This is the thigh half of a powered knee brace, worn over trousers. It carries the drive's mounts at the back and opens for dressing. Heights z run up the thigh from the knee's axis; angles run round from the front by the inner side.

- Outer face: a cone of radius 64 mm + 0.1 z.
- Two 38 mm straps close it, at z = 63 and 205. It must still lap on a thigh 580 mm round at the upper strap.
- Six 10 mm spigots pass through it: 22° and 40° each side of the back at z = 130, and 31° each side at z = 157.
- A 10.6 mm wide rail stands out at the back, 2 mm toward the outer side, from z = 64 up to z = 125.
- The rail belongs to a 6 mm nylon stay, glued inside the cuff from z = 64 to 168 and 52° each side of the back. The spigots are screwed to this stay.
- A sensor lead passes at 112°, z = 140.
- A 15 mm tie at 101° on each side, at the knee's axis, pulls with up to 160 N.
- The kneecap stays free: nothing below z = 30 within 35° of the front.
- 20 a year.

The cuff must bend round any thigh yet hold its mounts in place, so it is one piece of 2 mm fabric, cut flat and rolled to the limb. That needs no tooling.

It goes round by 480°. At the upper strap the ends lap by about 85 mm. The thigh as drawn is about 510 mm round there, so 15 mm of lap is left at 580 mm. At the lower strap a thigh that is larger in proportion takes up 58 mm. An inner flap that ended 86° from the front would lap by only 40 mm there, and leave the ends about 18 mm apart. So it runs on by 35 mm, to 116° from the front on the outer side: the ends lap by about 75 mm, and 17 mm of that is left on the largest thigh. Only the lower strap needs this, so the flap narrows to a tongue that ends between z = 46 and 96. The tongue stops 14 mm short of the stay. On a thigh that is smaller round there by more than that, it must be tucked in between the stay and the leg. The inner flap lies deeper than the outer, so the two nest.

The hem follows the neighbours. At the front it stays at z = 36, clear of the kneecap. At both sides it comes down to about the knee's axis, where the ties are sewn on. At the back it rises to z = 60.

A 12.6 mm notch runs up from there to z = 126 and lets the rail through with 1 mm each side. The spigot holes are 10.5 mm, so the screws clamp the hard parts and not the cloth. The lead's hole has the same size. The top edge has two rounded lobes.

The part in CadQuery (millimetres):

```python
"""Thigh cuff."""

import math
import cadquery as cq

X, Y, Z = cq.Vector(1, 0, 0), cq.Vector(0, 1, 0), cq.Vector(0, 0, 1)
LEAN = 15  # thigh and shin off upright: the knee stands at 150 degrees
AHEAD = 20  # the cuffs' middle lies in front of the knee's axis
THIGH_PLACE = cq.Location((0, 0, 0), (1, 0, 0), -LEAN) * cq.Location((0, -AHEAD, 0))  # from the knee
RADIUS, TAPER, DIP_TO = 64, 0.1, 6
WRAP = 2
CLOTH = 1
EASE = 0.6
# The inner flap ends in a tongue under the lower strap, from -86 to -116 degrees, so that the ends still lap on the largest thigh.
THIGH_TOP = [(-116, 96), (-86, 150), (-78, 190), (-60, 208), (-25, 214), (-15, 221), (-11, 236), (-9, 252), (-2, 270), (8, 281), (22, 286), (39, 282), (53, 270), (70, 252), (100, 248), (140, 242),
             (180, 234), (240, 228), (268, 233), (282, 250), (300, 260), (316, 264), (330, 262), (340, 254), (349, 238), (354, 215), (358, 188), (362, 172), (364, 158)]
THIGH_HEM = [(-116, 46), (-98, 46), (-86, 36), (38, 36), (45, 22), (49, -8), (54, -12), (70, -8), (90, -2), (105, 6), (120, 38), (140, 55), (180, 60), (220, 55), (240, 38), (255, 6), (270, -2),
             (290, -8), (298, -6), (303, 50), (314, 78), (338, 92), (352, 111), (361, 131), (364, 146)]
LAP = CLOTH + EASE
WELD_AT, WELD_TILT = (60, -3), 1.5  # in the yoke, ahead of its pin; the yoke's slope
MITRE = 20  # each cup leans back from the weld along its cuff
CUP_LENGTH = 126
FOOT_TURN = 3
SPIGOT_HOLE = 10.5
FOOT_SCREWS = [(-12, -7), (12, -7), (0, 20)]  # round and along the limb from the cup's end
SLIDE_THICK = 4
SLIDE_PLAY = 0.3
PIN_HEIGHT = 11
THIGH_SLANT, CALF_SLANT, RAIL_OUT = 21, 15, 46  # the slides' beds, off upright and behind the knee's axis
RAIL_FROM = 51
RAIL_TO = 112
RAIL_WALL = 3
SEAT_Y = 115
GAUGE_LEAD_AT = (112, 140)  # the pressure sensor's lead goes through the thigh cuff here
INNER, OUTER = 1, -1


def rank(values, x):
    """How many of the rising values are no greater than x."""
    return sum(1 for value in values if value <= x)


def running(amounts):
    """The running total of the amounts, from zero."""
    totals = [0.0]
    for amount in amounts:
        totals.append(totals[-1] + amount)
    return totals


def eased(table, column=1):
    """A smooth curve through a table's rows that never overshoots them, as a function of the first column."""
    xs, ys = [r[0] for r in table], [r[column] for r in table]
    rates = [(d - c) / (b - a) for a, b, c, d in zip(xs, xs[1:], ys, ys[1:])]
    slopes = [rates[0], *(2 * p * q / (p + q) if p * q > 0 else 0 for p, q in zip(rates, rates[1:])), rates[-1]]

    def curve(x):
        k = min(max(rank(xs, x) - 1, 0), len(rates) - 1)
        step = xs[k + 1] - xs[k]
        t = min(max((x - xs[k]) / step, 0), 1)
        return ys[k] + (ys[k + 1] - ys[k]) * ramp(t, 0, 1) + step * t * (1 - t) * (slopes[k] * (1 - t) - slopes[k + 1] * t)
    return curve


def ramp(x, start, end):
    t = min(max((x - start) / (end - start), 0), 1)
    return t * t * (3 - 2 * t)


def steps(start, end, step):
    count = max(round(abs(end - start) / step), 1)
    return [start + (end - start) * k / count for k in range(count + 1)]


def moved(place, point):
    return cq.Vector(*(place * cq.Location(point)).toTuple()[0])


def tilted(vector, angle):
    """The vector turned about the x axis."""
    return moved(cq.Location((0, 0, 0), (1, 0, 0), angle), vector)


def cone(z):
    """How far the thigh reaches at each height."""
    return RADIUS + TAPER * z


def facing(angle):
    return cq.Vector(math.sin(math.radians(angle)), -math.cos(math.radians(angle)), -TAPER).normalized()


def spot(angle, z, lift=0):
    """The point of the cone that faces that way at that height, lifted off it."""
    s, c = math.sin(math.radians(angle)), math.cos(math.radians(angle))
    return cq.Vector(cone(z) * s, -cone(z) * c, z) + facing(angle) * lift


def seat(angle, z, lift=0):
    """A place on the cuff, its z axis pointing out of the leg and its y axis up."""
    x_dir = cq.Vector(math.cos(math.radians(angle)), math.sin(math.radians(angle)), 0)
    return cq.Plane(spot(angle, z, lift), x_dir, facing(angle))


def dip(angle):
    """How far the cuff's face lies under its plain cone: the inner flap makes room for the outer, the outer for its binding."""
    return -(WRAP + LAP) * (1 - ramp(angle, DIP_TO, DIP_TO + 52)) - CLOTH * ramp(angle, 285, 312)


def thinned(rows, step=9, turn=9):
    """As many of the rows as the edges' length and turning call for."""
    moves = [[q[k] - p[k] for k in (0, 1)] for p, q in zip(rows, rows[1:])]
    run = running(max(m.Length / step + math.degrees(n.getAngle(m)) / turn for m, n in zip(now, before)) for now, before in zip(moves, moves[:1] + moves))
    return [rows[k] for k in sorted({min(rank(run, s - 1e-9), len(rows) - 1) for s in steps(0, run[-1], 1)})]


def normals(rows):
    middles = [(a + b) * 0.5 for a, b in rows]
    ways = [(q - p).normalized() for p, q in zip(middles, middles[1:])]
    return [(p + q).cross(b - a).normalized() for (a, b), p, q in zip(rows, ways[:1] + ways, ways + ways[-1:])]


def cloth(rows, thickness):
    """The solid of one thickness through the rows, in panels that end where it has turned by 40 degrees or its curve changes."""
    ways, gaps = normals(rows), [max((c - a).Length, (d - b).Length) for (a, b), (c, d) in zip(rows, rows[1:])]
    run = running(gaps)
    turned = running(math.degrees(m.getAngle(n)) for m, n in zip(ways, ways[1:]))
    seams = sorted({0, *(rank(turned, t) for t in steps(0, turned[-1], 40)[1:-1]), *(k for k in range(1, len(gaps)) if not 0.55 < gaps[k] / gaps[k - 1] < 1.8), len(gaps)})
    corners = [[row[k] + n * (side * thickness / 2) for k, side in ((0, -1), (1, -1), (1, 1), (0, 1))] for row, n in zip(rows, ways)]
    edges = [cq.Edge.makeSpline(list(points), parameters=run) for points in zip(*corners)]
    faces = [cq.Face.makeFromWires(cq.Wire.makePolygon(corners[k], close=True)) for k in (0, -1)]
    for first, last in zip(seams, seams[1:]):
        panel = [edge.trim(run[first], run[last]) for edge in edges]
        faces += [cq.Face.makeRuledSurface(a, b) for a, b in zip(panel, panel[1:] + panel[:1])]
    return cq.Solid.makeSolid(cq.Shell.makeShell(faces)).fix()


def cuff_rows():
    upper, lower = eased(THIGH_TOP), eased(THIGH_HEM)
    return thinned([tuple(spot(a, edge(a), dip(a) - WRAP / 2) for edge in (lower, upper)) for a in steps(THIGH_TOP[0][0], THIGH_TOP[-1][0], 0.25)])


PIN = tilted(Y * ((RAIL_OUT + PIN_HEIGHT) / math.cos(math.radians((THIGH_SLANT + CALF_SLANT) / 2))), (CALF_SLANT - THIGH_SLANT) / 2)
YOKE = cq.Location(PIN) * cq.Location((0, 0, 0), (1, 0, 0), -WELD_TILT)
RAIL_WIDTH = SLIDE_THICK + 2 * (SLIDE_PLAY + RAIL_WALL)


def rail_in_limb():
    """A slide's middle plane: x runs from the pin along the limb, and y away from the leg. The two slides lie side by side."""
    middle = PIN - X * ((SLIDE_THICK + SLIDE_PLAY) / 2)
    return THIGH_PLACE.inverse * cq.Location(cq.Plane(middle, tilted(Z, -THIGH_SLANT), X * -1))


def notch_corners():
    """The cuff is notched from its edge nearest the knee for the stay's rail."""
    return [moved(rail_in_limb(), (u, -PIN_HEIGHT - 2 * WRAP, side * (RAIL_WIDTH / 2 + 1))) for u, side in ((RAIL_FROM / 2, 1), (RAIL_TO + 1, 1), (RAIL_TO + 1, -1), (RAIL_FROM / 2, -1))]


def foot():
    """The angle and height at which the inner end block stands on its cuff."""
    end = moved(THIGH_PLACE.inverse * YOKE, cq.Vector(*WELD_AT) + tilted(Z, -MITRE) * CUP_LENGTH)
    return math.degrees(math.atan2(end.x, -end.y)), end.z


def foot_screws(lift, sides=(INNER, OUTER)):
    angle, z = foot()
    return [seat(side * (angle + FOOT_TURN + math.degrees(u / cone(z))), z + v, lift) for side in sides for u, v in FOOT_SCREWS]


def cuff_holes(lift):
    return foot_screws(lift) + [seat(*GAUGE_LEAD_AT, lift)]


part = cq.Workplane(obj=cloth(cuff_rows(), WRAP))
for place in cuff_holes(WRAP):
    part = part.cut(cq.Workplane(place).circle(SPIGOT_HOLE / 2).extrude(-3 * WRAP))

notch = cq.Workplane("XZ").polyline([(p.x, p.z) for p in notch_corners()]).close().extrude(-SEAT_Y)

result = part.cut(notch)
```
